A micro servo needs a housing over its gears that also hangs it in a 23.6 x 12.5 mm frame cut-out by two 2.0 mm holes 28.3 mm apart, and shows a 5.4 x 9.7 mm label. From the centre of its joint with the 23.2 x 12 mm body, whose 0.35 x 0.6 mm lip stands 0.45 mm inside the outer face along the middle 16 mm of each side and 5.4 mm of each end, wheels up to 9.92 mm across turn about x = -0.5 and 5.6 up to z = 4.25, with a 3.82 mm pinion to z = 8.4 on a 1 mm pin at x = -0.5 that ends at z = 9.4; the output gear at x = 5.6 has a 9.8 mm wheel to z = 8.3, a ring to z = 8.6 and a 4 mm journal to z = 9.8, from which a 3.9 mm spline rises out of the housing to z = 13. The wheel's top has a groove, 4 to 7.2 mm across and 1.2 deep, with a 50° rib facing -x that must be halted after 90° each way at 0.2 N m; 1 mm screws rise to z = 3.2 at (±10.4, ±4.8). Yearly need: 300,000.

Only the output gear and one pinion with its pin reach above the shoulder, so a turret of two lobes, 11.8 and 6.2 mm across, covers them with 0.8 mm walls. I mould it in PA6-GF30, since it holds the upper shaft ends and must stay stiff in damp air.

The journal runs in a 4.06 mm bore, lengthened by a low ring on the roof. The pin enters a 1.02 mm blind seat by 0.8 mm, under a small dome.

The halt is a post hanging from the roof into the groove, 1.4 mm thick and 1.4 high. It spans 130°, which with the 50° rib leaves 180° of travel. At 0.2 N m its end takes 71 N, so both end faces have R0.4 at the root.

The tabs are 1.6 mm thick and leave 1 mm of material beyond each mounting hole. Corner bosses have 0.85 mm pilots in which the screws cut their threads. The label lies in a recess on the sloping shoulder.

The part in CadQuery (millimetres):

```python
"""Top case. Gear housing with turret, sloping shoulder and both mounting tabs; z = 0 is the upper seam."""

import cadquery as cq
from math import asin, atan, cos, degrees, radians, sin, sqrt, tan

BODY_L = 23.2
BODY_W = 12
CORNER_R = 0.5
EDGE_R = 0.3
WALL = 0.8  # leaves the widest wheel 0.2 a side
INNER_R = 0.3
DRAFT = 0.5
LEAD_IN = 0.3
COVER_H = 5.5
MIDDLE_H = 10.2
SEAM = COVER_H + MIDDLE_H
LIP_INSET = 0.45  # from the outside
LIP_H = 0.6
LIP_SIDE = 16
LIP_END = 5.4
LIP_TAPER = 5
PLAY = 0.05  # a side, at the lip
SEAT_PLAY = 0.02  # on the diameter, in the seats that set the gears' centres
SHOULDER_H = 5.8
SLOPE_X = -4.7
SLOPE_FALL = 1.1
SLOPE_BLEND_R = 8
TURRET_H = 9.6
TURRET_D = 11.8
LOBE_D = 6.2
NOTCH_R = 0.5
GUSSET_H = 7.5  # the webs that fill the lower half of the notches between the lobes
GUSSET_INSET = 0.04
RING_D = 5.7
RING_H = 0.25
DOME_D = 2
DOME_H = 0.5
DIMPLE_X = 1.9
DIMPLE_D = 1.2
DIMPLE_DEPTH = 0.25
PIP_D = 0.4
PIP_H = 0.15
TAB_SPAN = 32.3
TAB_W = 11
TAB_T = 1.6
TAB_Z = 1.1
TAB_R = 1
TAB_EDGE_R = 0.2
MOUNT_PITCH = 28.3
MOUNT_D = 2
LABEL_X = -8.25
LABEL_L = 5.4
LABEL_W = 9.7
LABEL_R = 0.6
LABEL_MARGIN = 0.15
LABEL_SINK = 0.15
ROOF = TURRET_H - WALL
SLOPE = degrees(atan(SLOPE_FALL / (BODY_L / 2 + SLOPE_X)))
SCREW_X = 10.4
SCREW_Y = 4.8
SCREW_PITCH = 0.3
SCREW_HOLE_D = 1.3  # the mouth of the screw pilots, at z = 0
PILOT_D = 0.85
PILOT_DEPTH = (3.9, 4.9)  # under the slope and under the flat shoulder
BOSS_R = 1.25
OUTPUT_X = 5.6
CENTRES = 6.1
PIN_X = OUTPUT_X - CENTRES
TRAVEL = 90  # each way from neutral to the stops
STAGE_1_FACE = 0.8
STAGE_2_FACE = 1
STAGE_3_FACE = 1.8
STAGE_4_FACE = 3.8
WHEEL_GAP = 0.25  # between wheels that lie over each other
END_PLAY = 0.2
JOURNAL_PLAY = 0.06  # the output's moulded journal in its moulded bore
DECK_BOSS_H = 0.15
GEAR_1_Z = SEAM + DECK_BOSS_H
GEAR_2_Z = GEAR_1_Z + STAGE_1_FACE + WHEEL_GAP
GEAR_3_Z = GEAR_2_Z + STAGE_2_FACE + WHEEL_GAP
OUTPUT_Z = GEAR_3_Z + STAGE_3_FACE + WHEEL_GAP
PIN_D = 1
PIN_L = 12
PIN_Z = 13.1
PIN_ROOM = 0.2  # over its end
PIN_SEAT_D = 2.4
PIN_SEAT_H = 0.2
JOURNAL_D = 4
GROOVE_D = 7.2  # round the journal, for the top case's stop
GROOVE_DEPTH = 1.2  # leaves two thirds of the teeth's face on the solid wheel
LUG_ANGLE = 50  # the rib across the groove
STOP_PLAY = 0.1  # to each wall of the groove
STOP_R = 0.4  # at the root of the stop's two end faces


def level(z, x=0):
    return cq.Workplane("XY", origin=(x, 0, z))


def cone(x, z, r1, r2, height):
    return cq.Solid.makeCone(r1, r2, height, cq.Vector(x, 0, z))


def at_corners(solid):
    return cq.Workplane("XY").rarray(2 * SCREW_X, 2 * SCREW_Y, 2, 2).eachpoint(lambda loc: solid.moved(loc))


def rounded(length, width, radius):
    return cq.Sketch().rect(length, width).vertices().fillet(radius)


def room(height):
    """The drafted inside of a case piece from its seam, less the four screw bosses."""

    def meets_wall(edge):
        centre = edge.Center()
        upright = edge.BoundingBox().zlen > height / 2
        return upright and max(abs(centre.x) - SCREW_X, abs(centre.y) - SCREW_Y) > PLAY

    boss = cone(0, 0, BOSS_R, BOSS_R + height * tan(radians(DRAFT)), height)
    return (
        cq.Workplane("XY")
        .rect(BODY_L - 2 * WALL, BODY_W - 2 * WALL)
        .extrude(height, taper=DRAFT)
        .cut(at_corners(boss))
        .edges()
        .filter(meets_wall)
        .fillet(INNER_R + 2 * PLAY)
        .faces(">Z")
        .edges()
        .fillet(INNER_R)
    )


def lip_rebates():
    """Strips along both side walls and the end walls: the rebates that take the lips."""
    inset = LIP_INSET - PLAY + WALL / 2
    height = LIP_H + 2 * PLAY
    sides = (
        cq.Workplane("XY")
        .rarray(1, BODY_W - 2 * inset, 1, 2)
        .rect(LIP_SIDE + 2 * PLAY, WALL)
        .extrude(height, taper=LIP_TAPER)
    )
    ends = (
        cq.Workplane("XY")
        .rarray(BODY_L - 2 * inset, 1, 2, 1)
        .rect(WALL, LIP_END + 2 * PLAY)
        .extrude(height, taper=LIP_TAPER)
    )
    return sides.union(ends)


def turret_outline(z, inset):
    """The two lobes, blended where they meet."""
    large, small, blend = TURRET_D / 2 - inset, LOBE_D / 2 - inset, NOTCH_R + inset
    along = (CENTRES**2 + (small + blend) ** 2 - (large + blend) ** 2) / (2 * CENTRES)
    pin, shaft = cq.Vector(PIN_X, 0), cq.Vector(OUTPUT_X, 0)
    centre = cq.Vector(PIN_X + along, sqrt((small + blend) ** 2 - along**2))
    on_small, on_large = (centre + (axis - centre).normalized() * blend for axis in (pin, shaft))
    notch = centre + ((on_small + on_large) * 0.5 - centre).normalized() * blend
    return (
        level(z)
        .moveTo(on_small.x, on_small.y)
        .threePointArc((PIN_X - small, 0), (on_small.x, -on_small.y))
        .threePointArc((notch.x, -notch.y), (on_large.x, -on_large.y))
        .threePointArc((OUTPUT_X + large, 0), (on_large.x, on_large.y))
        .threePointArc((notch.x, notch.y), (on_small.x, on_small.y))
        .close()
    )


def gusset_outline(z, inset):
    """The field between the two common tangents of the lobes."""
    lean = asin((TURRET_D - LOBE_D) / 2 / CENTRES)
    (small_x, small_y), (large_x, large_y) = (
        (x - r * sin(lean), r * cos(lean))
        for x, r in (
            (PIN_X, LOBE_D / 2 - GUSSET_INSET - inset),
            (OUTPUT_X, TURRET_D / 2 - GUSSET_INSET - inset),
        )
    )
    return (
        level(z)
        .polyline([(small_x, -small_y), (large_x, -large_y), (large_x, large_y), (small_x, small_y)])
        .close()
    )


def slope_plane(sink=0):
    """The sloping shoulder, with its origin under the middle of the label."""
    lean = radians(SLOPE)
    height = SHOULDER_H - (SLOPE_X - LABEL_X) * tan(lean)
    normal = cq.Vector(-sin(lean), 0, cos(lean))
    return cq.Plane(cq.Vector(LABEL_X, 0, height) - normal * sink, cq.Vector(cos(lean), 0, sin(lean)), normal)


def above_slope(sink=0):
    return cq.Workplane(slope_plane(sink)).rect(2 * TAB_SPAN, 2 * TAB_SPAN).extrude(TAB_SPAN)


def on_top_rim(edge):
    """True for the outer edges of the shoulder, not for those across it."""
    centre = edge.Center()
    across = abs(centre.y) < 1 and abs(centre.x) < BODY_L / 2 - 1
    return edge.BoundingBox().zmin > SHOULDER_H / 2 and not across


turret_foot = SHOULDER_H - 2 * EDGE_R
ceiling = SHOULDER_H - WALL

case = (
    cq.Workplane("XY")
    .placeSketch(rounded(BODY_L, BODY_W, CORNER_R))
    .extrude(SHOULDER_H, taper=DRAFT)
    .cut(above_slope())
    .edges(cq.selectors.NearestToPointSelector((SLOPE_X, 0, SHOULDER_H)))
    .fillet(SLOPE_BLEND_R)
    .edges()
    .filter(on_top_rim)
    .fillet(EDGE_R)
)

turret = (
    turret_outline(turret_foot, 0)
    .extrude(TURRET_H - turret_foot, taper=DRAFT)
    .faces(">Z")
    .edges()
    .fillet(EDGE_R)
)
for x, d, h in ((OUTPUT_X, RING_D, RING_H), (PIN_X, DOME_D, DOME_H)):
    turret = turret.union(level(TURRET_H, x).circle(d / 2).extrude(h).faces(">Z").edges().fillet(0.9 * h))
turret = turret.cut(
    cone(DIMPLE_X, TURRET_H - DIMPLE_DEPTH, DIMPLE_D / 2 - DIMPLE_DEPTH, DIMPLE_D / 2, DIMPLE_DEPTH)
).union(level(TURRET_H - DIMPLE_DEPTH, DIMPLE_X).circle(PIP_D / 2).extrude(PIP_H))

gussets = (
    gusset_outline(turret_foot, 0)
    .extrude(GUSSET_H - turret_foot, taper=DRAFT)
    .faces(">Z")
    .edges()
    .fillet(TAB_EDGE_R)
)

tabs = (
    level(TAB_Z)
    .placeSketch(rounded(TAB_SPAN, TAB_W, TAB_R))
    .extrude(TAB_T, taper=2 * DRAFT)
    .faces(">Z")
    .edges()
    .fillet(TAB_EDGE_R)
    .cut(level(TAB_Z).rarray(MOUNT_PITCH, 1, 2, 1).circle(MOUNT_D / 2).extrude(TAB_T))
)

# the label's recess narrows downward from the slope
recess = (
    cq.Workplane("XY")
    .placeSketch(rounded(LABEL_L + 2 * LABEL_MARGIN, LABEL_W + 2 * LABEL_MARGIN, LABEL_R))
    .extrude(LABEL_SINK, taper=SLOPE + 2 * DRAFT)
    .rotate((0, 0, 0), (1, 0, 0), 180)
)
recess = cq.Workplane(obj=recess.val().moved(slope_plane().location))

case = case.union(turret).union(gussets).union(tabs).cut(recess)

# gear chamber
dome = (
    turret_outline(ceiling - 2 * INNER_R, WALL)
    .extrude(ROOF - ceiling + 2 * INNER_R, taper=DRAFT)
    .faces(">Z")
    .edges()
    .fillet(INNER_R)
)
chamber = (
    room(ceiling)
    .cut(above_slope(WALL + LABEL_SINK))
    .union(dome)
    .union(
        gusset_outline(ceiling - 2 * INNER_R, WALL).extrude(
            GUSSET_H - WALL - ceiling + 2 * INNER_R, taper=DRAFT
        )
    )
    .union(lip_rebates())
)
case = case.cut(chamber)

# the stop that reaches into the output gear's groove, pin seat, output bearing and screw pilots
half = radians(180 - TRAVEL - LUG_ANGLE / 2)
stop_z = OUTPUT_Z + STAGE_4_FACE - GROOVE_DEPTH + END_PLAY + STOP_PLAY - SEAM
inner, outer = JOURNAL_D / 2 + STOP_PLAY, GROOVE_D / 2 - STOP_PLAY
stop = (
    level(stop_z, OUTPUT_X)
    .moveTo(inner * cos(half), -inner * sin(half))
    .lineTo(outer * cos(half), -outer * sin(half))
    .threePointArc((outer, 0), (outer * cos(half), outer * sin(half)))
    .lineTo(inner * cos(half), inner * sin(half))
    .threePointArc((inner, 0), (inner * cos(half), -inner * sin(half)))
    .close()
    .extrude(ROOF - stop_z)
)
case = (
    case.union(stop)
    .edges("%LINE")
    .filter(
        lambda e: abs(e.Center().z - ROOF) < 1e-3
        and (e.Center() - cq.Vector(OUTPUT_X, 0, ROOF)).Length < GROOVE_D / 2
    )
    .fillet(STOP_R)
)

pin_top = PIN_Z + PIN_L - SEAM + PIN_ROOM
pin_hole_r = (PIN_D + SEAT_PLAY) / 2
case = (
    case.union(level(ROOF - PIN_SEAT_H, PIN_X).circle(PIN_SEAT_D / 2).extrude(PIN_SEAT_H))
    .cut(level(pin_top - PIN_L / 2, PIN_X).circle(pin_hole_r).extrude(PIN_L / 2))
    .cut(cone(PIN_X, ROOF - PIN_SEAT_H, pin_hole_r + LEAD_IN / 2, pin_hole_r, LEAD_IN / 2))
    .cut(level(ROOF, OUTPUT_X).circle((JOURNAL_D + JOURNAL_PLAY) / 2).extrude(WALL + RING_H))
    .cut(cone(OUTPUT_X, ROOF, JOURNAL_D / 2 + STOP_PLAY, (JOURNAL_D + JOURNAL_PLAY) / 2, LEAD_IN))
)

for x, depth in zip((-SCREW_X, SCREW_X), PILOT_DEPTH):
    case = case.cut(
        cq.Workplane("XY").pushPoints([(x, -SCREW_Y), (x, SCREW_Y)]).circle(PILOT_D / 2).extrude(depth)
    )
case = case.cut(at_corners(cone(0, 0, SCREW_HOLE_D / 2, PILOT_D / 2, SCREW_PITCH)))

result = case
```
